A rotary axis finds its home position when a small target on the spindle's end passes an inductive switch. Radii count from the spindle's axis.

- Spindle end: a ring from radius 70 to 80 mm, its edges chamfered, with two M4 threads at radius 75, 12° apart.
- Switch: 18 mm wide, from radius 96 outward. Its face lies 2 mm behind the spindle's end face; it senses steel up to 5 mm away.
- Hose fittings stand in the target's path from radius 109 outward.
- Home must be adjustable by at least 0.8° each way.
- Up to 16.6 rpm; damp air with some oil.
- Two per machine, 120 a year.

An inductive switch senses steel best, so the target is DC01 sheet, 3 mm thick, cut by laser and zinc plated against the damp. Laid flat on the spindle's end it passes the switch at 2 mm, well within the 5 mm range, and needs no bend.

A finger 8 mm wide reaches out to radius 106. It covers 10 mm of the switch and still misses the hose fittings by 3 mm. Its foot widens to 28 mm to take both screws.

The screws pass through slots 6.5 mm long and 4.5 wide, which run round the axis. An M4 screw can shift 1.25 mm each way in them, and at radius 75 that is 0.95° of adjustment. The foot begins at radius 70, level with the inner edge of the ring that it lies on.

CAD program (CadQuery, mm):

```python
"""Dog."""

import cadquery as cq

CLEAR = {2.5: 2.9, 3: 3.4, 4: 4.5, 5: 5.5, 6: 6.6, 8: 9, 10: 11, 12: 13.5, 16: 17.5}

DOG_GAUGE = 3
DOG = [(70, -14), (86, -14), (92, -4), (106, -4), (106, 4), (92, 4), (86, 14), (70, 14)]


def make_dog():
    blank = (
        cq.Workplane("XY")
        .polyline(DOG)
        .close()
        .extrude(DOG_GAUGE)
        .edges("|Z and >X")
        .fillet(1)
        .edges("|Z")
        .filter(lambda e: e.Center().x < 90)
        .fillet(2)
    )
    slots = (
        cq.Workplane("XY")
        .polarArray(75, -6, 12, 2, rotate=False)
        .slot2D(6.5, CLEAR[4], 90)
        .extrude(DOG_GAUGE)
    )
    return blank.cut(slots)


result = make_dog()
```
